A prosthetic knee's return spring stands in a tubular holder that hangs down inside the shin tube, where 25 mm of bore is clear, and is turned from below to set the preload, two turns either way at 1 mm a turn. The datum is the underside of the frame's web, 9 mm thick and threaded M17 x 1; the spring, 12.5 mm outside and 8.9 mm inside, is 55 mm long as fitted with its upper end 3 mm above the datum, and is pressed down by a 12.85 mm acetal plunger with up to 14 mm of stroke, whose cross pin starts 11 mm above the datum. The force reaches about 155 N at every step, nothing is greased, and 600 holders a year are needed.

The holder is spring seat, plunger guide and adjusting screw in one, and I chose bearing-grade PET rod with a solid lubricant in it. Acetal rod would miss the need to run without grease: the plunger is acetal too, and acetal on acetal squeaks when dry and wears many times faster than acetal on steel. The lubricant in the PET lets the acetal plunger slide in it dry. The load is small: 155 N on the 1.4 mm of wall left under the thread is under 3 N/mm².

It is 71 mm long and 16.8 mm across. The bore is 13 mm, close enough to keep the spring upright and to guide the plunger. The floor is 4 mm thick and lies 52 mm below the datum, where the fitted spring ends.

The top 19 mm carries the M17 x 1 thread. The web uses 9 mm of it, so it stays fully engaged through two turns either way. A 6 mm hexagon is broached through the floor for a key from below, once the tube is off. The spring's 8.9 mm inside leaves that opening free and still gives it a full ring to stand on.

The model, in FreeCAD:

```python
"""Spring housing, of bearing-grade PET with a solid lubricant, as the acetal plunger slides in it dry. z = 0 is its foot, 56 mm below the underside of the frame's web at the middle setting. Screwing it in raises the spring's preload."""

import math
import FreeCAD as App
import Part
from FreeCAD import Vector

LEAD = 0.4
HOUSING_D, HOUSING_L, HOUSING_THREAD, HOUSING_THREAD_L = 16.8, 71, 17, 19
HOUSING_BORE, HOUSING_FLOOR, HOUSING_KEY = 13, 4, 6


def turned(*points):
    """Solid of revolution about z through (diameter, z)."""
    corners = [Vector(d / 2, 0, z) for d, z in points]
    face = Part.Face(Part.makePolygon(corners + corners[:1]))
    return face.revolve(Vector(0, 0, 0), Vector(0, 0, 1), 360)


def key_socket(bottom, top, across):
    """Room of a hexagon socket between two heights."""
    r = across / math.sqrt(3)
    corners = [Vector(r * math.cos(math.radians(60 * k)), r * math.sin(math.radians(60 * k)), bottom) for k in range(6)]
    return Part.Face(Part.makePolygon(corners + corners[:1])).extrude(Vector(0, 0, top - bottom))


d, thread, start = HOUSING_D, HOUSING_THREAD, HOUSING_L - HOUSING_THREAD_L
housing = turned((0, 0), (d, 0), (d, start), (thread, start + 0.1), (thread, HOUSING_L - 0.7), (thread - 1.4, HOUSING_L), (0, HOUSING_L))
housing = housing.makeFillet(1, [e for e in housing.Edges if e.CenterOfMass.z < 0.01])

# Spring bore, with a lead-in at its mouth
bore = turned((0, HOUSING_FLOOR), (HOUSING_BORE, HOUSING_FLOOR), (HOUSING_BORE, HOUSING_L - LEAD),
              (HOUSING_BORE + 2 * LEAD, HOUSING_L), (0, HOUSING_L))
housing = housing.cut(bore)

# The key's socket goes right through the floor
housing = housing.cut(key_socket(-1, HOUSING_FLOOR + 1, HOUSING_KEY))

result = housing
Part.show(result)
```
